A welded tank holds dilute HF or HCl at up to 60 °C. This part is its left or right wall.
- The tank is 280 mm wide, 350 mm deep and 273 mm high outside, without its lid.
- The floor is 20 mm PP over the full area. Front and back are 12 mm PP over the full width. All three may be rebated by 3 mm where this wall meets them.
- The liquid stands up to 200 mm deep.
- A removable lid lies on a soft gasket on the wall's top edge. Its rim is 12 mm thick and the pressed gasket 4 mm. It has 5.5 mm holes 6 mm in from the tank's outer face, one at mid-length and one 140 mm to either side.
- No metal may touch the liquid or its vapour.
- Two walls a tank and two tanks a cabinet make 160 a year.

At 160 a year a welded tank of PP plates needs no mould, and PP withstands both acids at 60 °C. This wall is a plain plate, routed from 12 mm sheet. All rebates are in its neighbours, so left and right are the same part.

It is 350 - 24 + 6 = 332 mm long and 253 + 3 = 256 mm high, so that it sits 3 mm deep in floor, front and back. The rebates locate it for welding.

The thickness follows from water and threads. At 200 mm depth the pressure is 0.002 MPa. A strip spanning 326 mm then sees 0.002 × 326² / 8 / 24 = 1.1 MPa, low enough for warm PP. The same 12 mm leave 3.5 mm on each side of an M5 thread in the top edge.

The three threads are 17 mm deep. PVDF screws M5 x 30 pass lid and gasket and enter 14 mm.

The model, in FreeCAD:

```python
"""Tank side."""

import FreeCAD as App
import Part
from FreeCAD import Vector

Y = Vector(0, 1, 0)
SHEET = 12
BLIND_M5 = 17
HOUSING = 3  # the grooves and rebates that locate welded plates
TANK_D = 350
TANK_H = 273
TANK_FLOOR = 20
TANK_WALL_H = TANK_H - TANK_FLOOR
LID_SIDE_SCREWS = (-140, 0, 140)

width = TANK_D - 2 * (SHEET - HOUSING)

piece = Part.makeBox(width, TANK_WALL_H + HOUSING, SHEET, Vector(-width / 2, -HOUSING, 0))
for x in LID_SIDE_SCREWS:
    piece = piece.cut(Part.makeCylinder(5 / 2, BLIND_M5, Vector(x, TANK_WALL_H, SHEET / 2), -Y))

result = piece
Part.show(result)
```
